Design the left forearm link of a worn frame whose elbow locks under load. Datum: elbow axis and link's middle plane; dimensions in mm.

- Upper arm, 10.5 inboard: two R16 lugs, 9.5 thick, 11.5 apart; the outer one bulges to R21.5 behind. Its stop behind the hinge faces down, level with the axis and out to 27. Travel 0 to 120°.
- A 16 mm pin is fixed in the outermost lug.
- Lock wheel on the outer face: M6 x 30 screw from inboard, 34 below; 6 mm dowel 9.5 behind and 31 below, 13 deep.
- Cuff 178.5 below: its root, 33 wide with 1.5 chamfers and 32 deep, ends at the middle plane; four M4 x 16 screws on a 17 square.
- Rear face: a rocker switch, body 19 x 12.7, bezel 21 x 15, standing 5.1 high and guarded against knocks; parking for a button and coil, 13 x 13 x 75; 3.2 leads.
- 106 N on the cuff, 19 N m into the wheel; 50 N m when the lock catches a fall of one tooth.
- Ten a year.

The wheel's torque enters close to the elbow, so the link is solid from the fork's root to 44 mm below the axis. If the dowel took all 19 N m at its 32.4 mm radius, it would press on the nylon with 586 / (6 x 13) = 7.5 MPa. With the 50 N m of a catch it would be 1543 / (6 x 13) = 19.8 MPa, still under half of the 48 MPa that PA12 bears. The elbow's bores have nothing to spare: such a catch works them at 44 MPa, which is their limit.

Below that the link is a box of 30.5 by 32 mm with 4 mm walls. PA12 powder printing makes it with its recesses; the hinge bores are reamed and the fitting holes drilled.

The switch lies in a well 5.5 mm deep, which keeps its rocker just under the surface. Its cut-out weakens the box, so the side walls there grow to 8.8 mm. The button and its coil snap into a trough whose lips narrow the mouth to 12 mm.

A notch across the inner half takes the cuff's root, and the link ends level with the cuff. The buttress that stops the straight elbow is hollowed to R22, clear of the upper arm's bulge.

The model, in CadQuery:

```python
"""Left forearm."""

import cadquery as cq
from math import cos, radians, sin, tan

ELBOW_BEND = 120
EDGE = 2
SLOT_EDGE = 1.5
POWDER_D = 7
LUG_T, LUG_GAP, LUG_R, FORK_ROOT = 9.5, 1, 16, 20
FORK_SLOT = LUG_T + 2 * LUG_GAP
LINK_W, LINK_D = 2 * LUG_T + FORK_SLOT, 2 * LUG_R
PIN_D = 16
STOP_R, STOP_LAND, STOP_L = 27, 4, 28       # buttresses that meet behind the hinge
LEAD_IN = 0.3
FOREARM_L = 195
LINK_WALL = 4                       # the links are hollow
SWELL_ROOM = 22
LEAD_D = 3.2
LANE_X = -9
TIE_W, TIE_T, TIE_BAR_T = 2.5, 1, 1.4
FOREARM_TIES_AT = (-35, -95, -145)
TROUGH_X, TROUGH_AT, TROUGH_W, TROUGH_L, TROUGH_D, TROUGH_LIP, TROUGH_R = 2.5, -118, 13.6, 79, 14, 0.8, 3
TAIL_X = 5
TAIL_RAMP = 12
TAIL_RAMP_W = 5
SWITCH_AT = -61
SWITCH_W = 19
SWITCH_H = 12.7
SWITCH_SINK = 5.5
SWITCH_PANEL = 2
WELL_W, WELL_L, WELL_R, ENTRY_X = 16.5, 26, 4, -4
CUFF_W = 33
CUFF_SCREWS = 17
CUFF_SEAT = 10
NOTCH_PLAY = 0.6
FOREARM_CUFF_AT = FOREARM_L - CUFF_W / 2
WHEEL_SCREW_AT = 34
WHEEL_SCREW_HOLE = 6.4
WHEEL_SCREW_SEAT = 11
DOWEL_AT, DOWEL_D, DOWEL_L, DOWEL_DEPTH = (9.5, -31), 6, 20, 7


def polar(radius, angle):
    """A point at an angle from straight up toward the rear."""
    return radius * sin(radians(angle)), radius * cos(radians(angle))


def turned(*profile, origin=(0, 0, 0)):
    """A solid of revolution about x, from (x, radius) points."""
    return cq.Workplane("XY", origin=origin).polyline(profile).close().revolve(360, (0, 0, 0), (1, 0, 0))


def bend_relief(bend):
    """Slopes the front of a fork's root, so that the other link lands flat on it when fully bent."""
    # At the elbow the slope runs out 6 past the slot's chamfer, to give the full bend
    reach = LUG_R * tan(radians(bend / 2))
    y, z = polar(LUG_R, bend - 90)
    return (
        cq.Workplane("YZ")
        .polyline([(y, -z), (2 * -LUG_R - y, z - 2 * reach), (2 * -LUG_R - y, 0)])
        .close()
        .extrude(FORK_SLOT / 2, both=True)
    )


def stop_pad():
    """One of the two buttresses that meet behind a hinge. It stands on one lug and on the fork's root."""
    sunk = LUG_R - EDGE
    outline = [(sunk, 0), (STOP_R, 0), (STOP_R, -STOP_LAND), (LUG_R, -STOP_L), (sunk, -STOP_L)]
    return (
        cq.Workplane("YZ", origin=(LUG_T / 2, 0, 0))
        .polyline(outline)
        .close()
        .extrude(-(LINK_W / 2 - EDGE + LUG_T / 2))
        .cut(cq.Workplane("YZ").circle(SWELL_ROOM).extrude(FORK_SLOT / 2, both=True))
    )


def pin_seat():
    """The bore for a pin, which goes in from outside."""
    r, out, mid = PIN_D / 2, LINK_W / 2, FORK_SLOT / 2
    return turned(
        (-out, 0), (-out, r), (-mid - LEAD_IN, r), (-mid, r + LEAD_IN), (-mid, r),
        (out - LEAD_IN, r), (out, r + LEAD_IN), (out, 0),
    )


def dowel_hole(d, depth, origin):
    """From the origin inward, with a lead-in."""
    return turned((0, 0), (-depth, 0), (-depth, d / 2), (-LEAD_IN, d / 2), (0, d / 2 + LEAD_IN), origin=origin)


def hollow(top, bottom):
    """The room inside a link between two heights."""
    return (
        cq.Workplane("XY", origin=(0, 0, bottom))
        .rect(LINK_W - 2 * LINK_WALL, LINK_D - 2 * LINK_WALL)
        .extrude(top - bottom)
        .edges("|Z")
        .fillet(3)
    )


def rear(x, z):
    """On a link's rear face, with z out of it and y down the link."""
    return cq.Plane(origin=(x, LUG_R, z), xDir=(1, 0, 0), normal=(0, 1, 0))


def tie_tunnel(leads):
    """The way for a cable tie under a bar in the face z = 0; so many leads run along y."""
    way_t = TIE_T + 0.6
    return (
        cq.Workplane("XY")
        .box(leads * LEAD_D + 2 * way_t, TIE_W + 0.7, 2 * (TIE_BAR_T + way_t))
        .edges("|Y")
        .fillet(way_t)
        .cut(cq.Workplane("XY").box(leads * LEAD_D, 2 * TIE_W, 2 * TIE_BAR_T))
    )


FOREARM_TIES = [rear(LANE_X if k else ENTRY_X - LEAD_D / 2, z) for k, z in enumerate(FOREARM_TIES_AT)]


def trough():
    """Where the release button and its coil are parked: two lips hold them, and a ramp at the wrist's end leads the cable in"""
    half, lip, end = TROUGH_W / 2, TROUGH_W / 2 - TROUGH_LIP, TROUGH_L / 2
    side = [(half, -TROUGH_D), (half, -3), (lip, -2), (lip, -1.2), (half, 0)]
    outline = cq.Workplane("XY").rect(TROUGH_W, TROUGH_L).extrude(-TROUGH_D).edges("|Z").fillet(TROUGH_R)
    ramp = (
        cq.Workplane("YZ", origin=(TAIL_X - TROUGH_X - LEAD_D / 2 - 0.3, 0, 0))
        .polyline([(end - TROUGH_R, 0), (end - TROUGH_R, -5), (end, -5), (end + TAIL_RAMP, 0)])
        .close()
        .extrude(TAIL_RAMP_W)
    )
    powder_holes = (
        cq.Workplane("XY", origin=(0, 0, -TROUGH_D))
        .pushPoints([(0, way * TROUGH_L / 3) for way in (1, -1)])
        .circle(POWDER_D / 2)
        .extrude(LINK_WALL + 2, both=True)
    )
    return (
        cq.Workplane("XZ")
        .polyline(side + [(-x, z) for x, z in reversed(side)])
        .close()
        .extrude(end, both=True)
        .intersect(outline)
        .union(ramp)
        .union(powder_holes)
    )


def switch_well():
    """The well that guards the main switch, its panel cut-out, and the slot that its lead is laid into"""
    depth = SWITCH_SINK + SWITCH_PANEL
    lead_slot = (
        cq.Workplane("YZ", origin=(ENTRY_X, 0, 0))
        .polyline([(-WELL_L / 2 - 10.5, 0), (-WELL_L / 2 - 3, -depth), (0, -depth), (0, 0)])
        .close()
        .extrude(LEAD_D / 2 + 0.3, both=True)
    )
    return (
        cq.Workplane("XY")
        .rect(WELL_W, WELL_L)
        .extrude(-SWITCH_SINK)
        .edges("|Z")
        .fillet(WELL_R)
        .union(cq.Workplane("XY").rect(SWITCH_H + 0.2, SWITCH_W + 0.2).extrude(-depth))
        .union(lead_slot)
    )


def forearm_room():
    """The room inside the forearm, less the walls around the trough and the switch"""
    switch_l = WELL_L + 2 * LINK_WALL
    return (
        hollow(-WHEEL_SCREW_AT - 10, CUFF_W + 2 * LINK_WALL - FOREARM_L)
        .cut(cq.Workplane(rear(0, TROUGH_AT)).rect(LINK_W, TROUGH_L + 2 * LINK_WALL).extrude(-(TROUGH_D + 2)))
        .cut(cq.Workplane(rear(0, SWITCH_AT)).rect(LINK_W, switch_l).extrude(-(SWITCH_SINK + SWITCH_PANEL)))
        .cut(                       # thick side walls carry the twist past the switch
            cq.Workplane(rear(0, SWITCH_AT))
            .pushPoints([(-LINK_W / 2, 0), (LINK_W / 2, 0)])
            .rect(LINK_W - SWITCH_H - 0.2, switch_l)
            .extrude(-LINK_D)
        )
    )


def make_left_forearm():
    part = (
        cq.Workplane("YZ")
        .moveTo(-LUG_R, 0)
        .lineTo(-LUG_R, -FOREARM_L)
        .lineTo(LUG_R, -FOREARM_L)
        .lineTo(LUG_R, 0)
        .threePointArc((0, LUG_R), (-LUG_R, 0))
        .close()
        .extrude(LINK_W / 2, both=True)
        .edges("<X or >X or (|X and <Z)")
        .chamfer(EDGE)
    )

    # The slot between the two lugs, chamfered except along its root
    part = (
        part.cut(cq.Workplane("XY").box(FORK_SLOT, 2 * LINK_D, 2 * FORK_ROOT))
        .edges(cq.selectors.BoxSelector(
            (-FORK_SLOT / 2 - 0.1, -LUG_R - 1, -FORK_ROOT - 1),
            (FORK_SLOT / 2 + 0.1, LUG_R + 1, LUG_R + 1),
        ))
        .filter(lambda e: abs(e.Center().y) > 1 or e.Center().z > 0)
        .chamfer(SLOT_EDGE)
    )
    part = part.union(stop_pad()).cut(bend_relief(ELBOW_BEND)).cut(pin_seat())

    # the notch for the cuff's root
    notch_l = CUFF_W + NOTCH_PLAY
    part = (
        part.cut(
            cq.Workplane("XY", origin=(-LINK_W / 2, 0, -FOREARM_CUFF_AT)).box(LINK_W, 2 * LINK_D, notch_l)
        )
        .edges(cq.selectors.NearestToPointSelector((0, 0, notch_l / 2 - FOREARM_CUFF_AT)))
        .fillet(SLOT_EDGE)
    )

    # Four counterbored M4 holes for the cuff
    part = (
        part.copyWorkplane(cq.Workplane("YZ", origin=(LINK_W / 2, 0, -FOREARM_CUFF_AT)))
        .rarray(CUFF_SCREWS, CUFF_SCREWS, 2, 2)
        .cboreHole(4.5, 7.5, LINK_W / 2 - CUFF_SEAT)
    )

    # The wheel's screw and dowel
    part = (
        part.copyWorkplane(cq.Workplane("ZY", origin=(-LINK_W / 2, 0, 0)))
        .pushPoints([(-WHEEL_SCREW_AT, 0)])
        .cboreHole(WHEEL_SCREW_HOLE, 12.6, WHEEL_SCREW_SEAT)
        .cut(dowel_hole(DOWEL_D, DOWEL_L - DOWEL_DEPTH + 1, (LINK_W / 2, *DOWEL_AT)))
    )

    part = part.cut(forearm_room()).cut(trough().val().moved(rear(TROUGH_X, TROUGH_AT).location))
    for place, leads in zip(FOREARM_TIES, (2, 1, 1)):
        part = part.cut(tie_tunnel(leads).val().moved(place.location))
    return part.cut(switch_well().val().moved(rear(0, SWITCH_AT).location))


result = make_left_forearm()
```
